Under a robot's base, the 25 mm top plate of the pedestal would flex if nothing held it up between the two long sides. Design the cross member for this, 800 a year. It stands upright below the top plate, 200 mm from the robot's swivel axis, and reaches from one side plate to the other. These are 8 mm thick, 560 mm deep from the top plate down, and 752 mm apart inside. Hard braking at full reach puts up to 86 kN on one cross member, spread over most of its length.

This is a short, deep beam, and a plate on edge is the simplest form of it. S235, cut by laser, welds to the side plates and the top plate around it.

It is 752 mm long, to fill the gap, and 8 mm thick, like the side plates. Depth does the work. With the load spread evenly, the middle sees 86 × 0.752 / 8 = 8.1 kN m. At 280 mm deep that gives 77 MPa, without counting the help of the top plate. At half the depth it would be four times as much, 309 MPa, and the steel would yield.

Going down to the full 560 mm of the side plates would double the weight for strength that isn't needed. Shear at the ends is 43,000 / (280 × 8) = 19 MPa.

CAD program (FreeCAD, mm):

```python
"""Pedestal web, the cross member under the top plate. Drawn lying flat, centred on the origin: x runs along it, and y is up in the pedestal."""

import FreeCAD as App
import Part
from FreeCAD import Vector

PEDESTAL_W = 820
PANEL_T = 8
PANEL_H = 560
POST_X = PEDESTAL_W / 2 - 60

PANEL_OUT = 26  # from a post's middle to a panel's inner face

length = 2 * (POST_X + PANEL_OUT)
width = PANEL_H / 2
web = Part.makeBox(length, width, PANEL_T, Vector(-length / 2, -width / 2, 0))

result = web
Part.show(result)
```
